- Closes the battery hatch of a drone and keeps two packs of 2.6 kg pushed forward onto their plugs. Opened by hand at every battery change.
- Datum: ground z = 0, centre axis, rear +y.
- Hatch: 134 × 122 mm, 6 mm corners, centred at z = 107, in a curved cover wall whose outer surface the door continues.
- That cover is a bowl, round about the centre axis. Its outside follows an arc through radius 157 mm at z = 40, 176 mm at z = 130 and 183.5 mm at z = 215, with a 10 mm radius at the foot. Eight round-ended flutes of 14 mm radius are sunk in it, the nearest two 22.5° to either side of the rear; their axes run from radius 160 mm at z = 24 to 178 mm at z = 96.
- Tray below: a slot 42 mm wide, from y = 138 to 142.2, through a sheet at z = 44 to 46.
- Fixed boss with an M5 thread, facing rearward at (0, 168, 153). It takes a captive wing screw.
- Stop button, 16 mm across, at x = 37, z = 153. A finger must reach it with the door shut.
- Pack handles end at y = 135, at x = ±32.5, centred at z = 93.5. Foam pads 6 mm thick go between, squeezed by 2 mm.
- 20 a year, outdoors.

Curved skin, hook, ribs and screw boss all belong in one piece, and 20 a year don't pay for a mould. So the door is sintered in PA12.

The skin is 2 mm thick and follows the cover's surface, with a 0.6 mm gap all round. At the foot, a hook 40 mm wide and 3 mm thick drops into the tray's slot, so one screw at the top is enough. Its 14 mm boss bears on the fixed boss at y = 168, which sets how far the door closes. A through bore takes a threaded insert that keeps the wing screw captive.

Two backing plates, 16 × 62 mm, stand at y = 139. That leaves 4 mm to the handles for the 6 mm pads, the squeeze asked for. Ribs 2 mm thick carry this push to hook and boss. A 20 mm hole lets a finger through to the button.

The model, in CadQuery:

```python
"""Hatch door. Hooks into the tray, swings shut, and is drawn home by one captive wing screw; its pads then press both packs onto their plugs."""

import math
import cadquery as cq

ARM_COUNT = 8
ARM_PITCH = 360 / ARM_COUNT
LEAD_IN = 0.5
INSERT_WALL = 0.5
COLLAR_END = 188.5
RIB_T = 2
BOWL_PROFILE, BOWL_CORNER = ((183.5, 215), (176, 130), (157, 40)), 10
FLUTE_R, FLUTE_TOP, FLUTE_FOOT = 14, (178, 96), (160, 24)
FLUTE_END, FLUTE_LEAN = (176.838, 93.322), 10.3195
FOOT_GRID = (166, 256)
TRAY_Z = 44
TRAY_T = 2
PACK_L = 206
PACK_W = 61
PACK_H = 91
HANDLE_OUT = 32
BAY_T = 2
BAY_PLAY = 1
LINTEL_Y = 163
STOP_X = 37
STOP_WINDOW_D = 20
HATCH_Z, HATCH_W, HATCH_H, HATCH_R, HATCH_GAP, DOOR_T = 107, 134, 122, 6, 0.6, 2
TONGUE_Y = 142
HOOK_W = 40
HOOK_T = 3
LATCH_Z = 153
LATCH_Y = 168
LATCH_NECK = 13
LATCH_BOSS_D = 14
PAD_L, PAD_W, PAD_T, PAD_SQUEEZE = 60, 14, 6, 2
TRAY_TOP = TRAY_Z + TRAY_T
PACK_Z, PACK_GAP = TRAY_TOP + BAY_T, PACK_W + 2 * BAY_PLAY + BAY_T
PAD_Y = PACK_L / 2 + HANDLE_OUT - PAD_SQUEEZE + PAD_T
BETWEEN = ARM_PITCH / 2
BOWL_ARC = cq.Edge.makeThreePointArc(*[cq.Vector(x, z, 0) for x, z in BOWL_PROFILE])
LATCH = (0, LATCH_Y, LATCH_Z)
STOP_BUTTON = (STOP_X, LINTEL_Y, LATCH_Z)


def flute_scoop(inset=0.0):
    """The round-ended, tapering cutter of one flute, grown by inset."""
    radius = FLUTE_R + inset
    top, foot, end = cq.Vector(*FLUTE_TOP), cq.Vector(*FLUTE_FOOT), cq.Vector(*FLUTE_END)
    axis = (top - foot).normalized()
    level = foot + axis * (end - foot).dot(axis)
    tip = level + axis * math.sqrt(radius**2 - (end - level).Length ** 2)
    lean = math.radians(FLUTE_LEAN)
    side_angle = math.pi - lean
    tip_angle = math.atan2(tip.y - end.y, tip.x - end.x)
    mid_angle = (side_angle + tip_angle) / 2
    shoulder = end + cq.Vector(math.cos(side_angle), math.sin(side_angle)) * radius
    crown = end + cq.Vector(math.cos(mid_angle), math.sin(mid_angle)) * radius
    heel = shoulder - cq.Vector(math.sin(lean), math.cos(lean)) * (top - foot).Length
    return (
        cq.Workplane("XZ")
        .moveTo(*FLUTE_FOOT)
        .lineTo(tip.x, tip.y)
        .threePointArc((crown.x, crown.y), (shoulder.x, shoulder.y))
        .lineTo(heel.x, heel.y)
        .close()
        .revolve(360, FLUTE_FOOT, FLUTE_TOP)
    )


def fluted_body(inset=0.0, skirt=0.0):
    """The bowl as a solid with its flutes, drawn in by inset and lengthened upward by skirt."""
    rim_z, floor_z = BOWL_PROFILE[0][1] + skirt, BOWL_PROFILE[-1][1] + inset
    center, radius = BOWL_ARC.arcCenter(), BOWL_ARC.radius() - inset
    corner_r = BOWL_CORNER - inset
    reach = radius - corner_r
    corner_z = floor_z + corner_r
    corner_x = center.x + math.sqrt(reach**2 - (corner_z - center.y) ** 2)
    wall_foot = (
        center.x + (corner_x - center.x) * radius / reach,
        center.y + (corner_z - center.y) * radius / reach,
    )
    rim_x = center.x + math.sqrt(radius**2 - (rim_z - center.y) ** 2)
    body = (
        cq.Workplane("XZ")
        .moveTo(0, floor_z)
        .lineTo(corner_x, floor_z)
        .tangentArcPoint(wall_foot, relative=False)
        .tangentArcPoint((rim_x, rim_z), relative=False)
        .lineTo(0, rim_z)
        .close()
        .revolve(360, (0, 0), (0, 1))
    )
    scoop = flute_scoop(inset)
    for i in range(ARM_COUNT):
        body = body.cut(scoop.rotate((0, 0, 0), (0, 0, 1), BETWEEN + i * ARM_PITCH))
    return body


def hatch_way(gap=0.0):
    """The hatch's outline, less a gap all round, drawn through the bowl's rear wall."""
    return (
        cq.Workplane("XZ", origin=(0, COLLAR_END, HATCH_Z))
        .rect(HATCH_W - 2 * gap, HATCH_H - 2 * gap)
        .extrude(COLLAR_END - FOOT_GRID[1] / 2)
        .edges("|Y")
        .fillet(HATCH_R - gap)
    )


def box_at(origin, size, centered=(True, False, False)):
    """A box that starts at origin in y, and in z unless centered there."""
    return cq.Workplane("XY", origin=origin).box(*size, centered=centered)


sill, middle = HATCH_Z - HATCH_H / 2 + HATCH_GAP, PACK_Z + PACK_H / 2
level = (True, False, True)
hook = (0, TONGUE_Y - HOOK_T, sill)
ribs = (
    box_at(hook, (HOOK_W, HATCH_W / 2, 2 * HOOK_T))
    .union(box_at(hook, (RIB_T, HATCH_W / 2, middle + PAD_L / 2 - sill)))
    .union(box_at((0, LATCH_Y + 1, middle), (RIB_T, HATCH_W / 2, LATCH_Z - middle)))
    .union(box_at((0, PAD_Y, middle), (PACK_GAP, HATCH_W / 2, RIB_T), level))
)
for x in (-PACK_GAP / 2, PACK_GAP / 2):
    ribs = ribs.union(box_at((x, PAD_Y, middle), (RIB_T, HATCH_W / 2, PAD_L), level))
    ribs = ribs.union(box_at((x, PAD_Y, middle), (PAD_W + 2, RIB_T, PAD_L + 2), level))
ribs = ribs.intersect(fluted_body(DOOR_T / 2))

door = (
    hatch_way(HATCH_GAP)
    .intersect(fluted_body())
    .cut(fluted_body(DOOR_T, 1))
    .union(ribs)
    .union(box_at((0, TONGUE_Y - HOOK_T, TRAY_Z - 1), (HOOK_W, HOOK_T, sill - TRAY_Z + 1)))
    .faces("<Z")
    .edges("|X")
    .chamfer(LEAD_IN)
)
door = (
    door.union(cq.Workplane("XZ", origin=LATCH).circle(LATCH_BOSS_D / 2).extrude(-LATCH_NECK))
    .cut(cq.Workplane("XZ", origin=LATCH).circle(5 / 2 + INSERT_WALL).extrude(LATCH_NECK, both=True))
    .cut(
        cq.Workplane("XZ", origin=STOP_BUTTON)
        .circle(STOP_WINDOW_D / 2)
        .extrude(-(COLLAR_END - LINTEL_Y))
    )
)

result = door
```
